Two level arms of 50 mm square tube stick out from a welded machine frame and carry an electrical cabinet. Up to 1.2 kN rests on one arm, 225 mm out from the frame's face. Each arm needs a brace from its underside down to the frame. Below the arm's underside the frame offers a flat face from 78 to 142 mm down; just above that a rounded edge leaves a groove at one of the arms. The floor below must stay free for cleaning and for the mains cable. Four braces a year, painted with the frame.

A 45 degree brace fits here: with legs of 108 mm its foot meets the frame 108 mm below the arm, close to the middle of the flat face that is on offer.

If the arm's root is taken as a hinge, the brace must hold up 1.2 kN x 225 / 108 = 2.5 kN, which is 3.5 kN along its length. In 40 x 40 x 3 mm tube, with about 420 mm² of section, that is 8 MPa. The tube is narrower than the 50 mm arm, so there is room for a weld on both sides.

It is sawn from mild steel S235 tube with a 45 degree mitre at each end, 153 mm long on its centre line. The mitred foot is 57 mm high and stays on the 64 mm flat.

The model, in build123d:

```python
"""Cabinet strut."""

import math
from build123d import *

TUBE = 80
WALL = 4
BRACE_MITRES = (45, -45)
STRUT_TUBE = 40
STRUT_WALL = 3
STRUT_LEG = 108


def sin(angle):
    return math.sin(math.radians(angle))


def cos(angle):
    return math.cos(math.radians(angle))


def tube(length, size=TUBE, wall=WALL, high=None, mitres=(0, 0)):
    """Hollow section along x, about the origin; a mitre swings that end toward +x on the +y side."""
    with BuildSketch(Plane.YZ) as section:
        RectangleRounded(size, high or size, 2 * wall)
        RectangleRounded(size - 2 * wall, (high or size) - 2 * wall, wall, mode=Mode.SUBTRACT)
    extrude(section.sketch, amount=length / 2 + size * any(mitres), both=True)
    if any(mitres):
        for way, angle in zip((-1, 1), mitres):
            split(bisect_by=Plane((way * length / 2, 0, 0), z_dir=(way * cos(angle), -way * sin(angle), 0)), keep=Keep.BOTTOM)


with BuildPart() as p:
    tube(STRUT_LEG * math.sqrt(2), STRUT_TUBE, STRUT_WALL, mitres=BRACE_MITRES)

result = p.part
```
